- Job: encloses a water-flooded motor behind a ducted propeller and holds it in the duct. 80 a year.
- Datum: shaft axis; z = 0 at the duct's mouth, negative toward the tail.
- Rotor: 36 mm across, from z = -52 to -95, with a 14 mm hub up to -45. Its 5.95 mm shaft leaves at the front.
- Propeller hub: 19 mm across, rear face at -27.
- Duct: four seats facing the tail at z = -50, radius 44.5, at 45, 135, 225 and 315 degrees, 8.4 mm wide, for 2.2 mm screws.
- Motor's flange: 50 mm across, front face at -102. Three 2.9 mm thread-forming screws at radius 22 (60, 180, 300 degrees) must clamp it, with a spacer behind it, against the pod. The tail cap's 56 mm rim lies at -114.
- Loads: 50 N thrust both ways, 0.8 N m.
- Fresh or salt water; air must escape when the shaft lies level with +x up.

The pod has to join motor and duct, leave the water a way through and stand in water for good. Sintered PA12 does not corrode, and it makes shell, struts and screw bosses in one piece without tools.

The shell is 56 mm outside and 50.4 inside, so the 50 mm flange slides in and 2.8 mm of wall remains. The nose starts 2 mm behind the propeller hub and swells smoothly. Four arms, 4 mm thick, lead to the duct's seats; each screw there takes 50 / 4 = 12.5 N of thrust and 0.8 / (4 x 0.0445) = 4.5 N from torque.

Three inner bosses end at z = -102, where the flange bears. They pass the rotor with 0.7 mm to spare. The shell stops at -113.5, half a millimetre short of the tail cap, so the screws clamp the flange and not the shell. A 3 mm vent on the +x side lets the air out.

CAD program (CadQuery, mm):

```python
"""Motor pod."""

import cadquery as cq

PILOT = {2.2: 1.7, 2.9: 2.3}  # for thread-forming screws in plastic
DUCT_L = 56
ARM_ANGLES, ARM_T, LUG_R, LUG_W, LUG_Z, LUG_T = [45, 135, 225, 315], 4, 44.5, 8, -50, 4
POD_D = 56
POD_BORE = 50.4
POD_END = -114
POD_SEAM, POD_VENT_Z = 0.5, -82  # the seam stays open, so the tail screws clamp the spacer and the motor's flange; the vent is a level pod's highest point
GUIDE_T = 8
SLEEVE_Z = POD_END + GUIDE_T  # the back of the motor's flange, where the spacer begins
POD_NOSE = [(10, -29), (20, -44), (26.5, -61), (POD_D / 2, -78)]
POD_SCREWS = 22
SLEEVE_FLANGE_T = 4
FLOOD_D = 3

pod = (
    cq.Workplane("XZ")
    .moveTo(*POD_NOSE[0])
    .spline(POD_NOSE[1:], tangents=[(0.6, -0.8), (0, -1)], includeCurrent=True)
    .lineTo(POD_D / 2, POD_END + POD_SEAM)
    .lineTo(0, POD_END + POD_SEAM)
    .lineTo(0, POD_NOSE[0][1])
    .close()
    .revolve(360, (0, 0, 0), (0, 1, 0))
)

arm = (
    cq.Workplane("XZ")
    .polyline([(18, -46), (38, LUG_Z), (41, LUG_Z), (41, -DUCT_L), (22, -69)])
    .close()
    .extrude(ARM_T / 2, both=True)
)
for angle in ARM_ANGLES:
    pod = pod.union(arm.rotate((0, 0, 0), (0, 0, 1), angle))

lugs = (
    cq.Workplane("XY", origin=(0, 0, LUG_Z))
    .polarArray(LUG_R + 3 - 4, ARM_ANGLES[0], 360, 4)
    .rect(8, LUG_W)
    .extrude(-LUG_T)
)
lug_holes = (
    cq.Workplane("XY", origin=(0, 0, LUG_Z))
    .polarArray(LUG_R, ARM_ANGLES[0], 360, 4)
    .circle(1.25)
    .extrude(-(LUG_T + 1))
)
pod = pod.union(lugs).cut(lug_holes)

bore = (
    cq.Workplane("XZ")
    .polyline([(0, -28), (4, -28), (4, -34), (17, -45), (23, -60), (POD_BORE / 2, -78), (POD_BORE / 2, POD_END), (0, POD_END)])
    .close()
    .revolve(360, (0, 0, 0), (0, 1, 0))
)
pod = pod.cut(bore)

bosses = (
    cq.Workplane("XY", origin=(0, 0, SLEEVE_Z + SLEEVE_FLANGE_T))
    .polarArray(POD_SCREWS + 1, 60, 360, 3)
    .slot2D(8.6, 6.6)
    .extrude(16)
)
pilots = (
    cq.Workplane("XY", origin=(0, 0, SLEEVE_Z + SLEEVE_FLANGE_T))
    .polarArray(POD_SCREWS, 60, 360, 3)
    .circle(PILOT[2.9] / 2)
    .extrude(11)
)
vent = cq.Workplane("YZ", origin=(0, 0, POD_VENT_Z)).circle(FLOOD_D / 2).extrude(POD_D)
pod = pod.union(bosses).cut(pilots).cut(vent)

result = pod
```
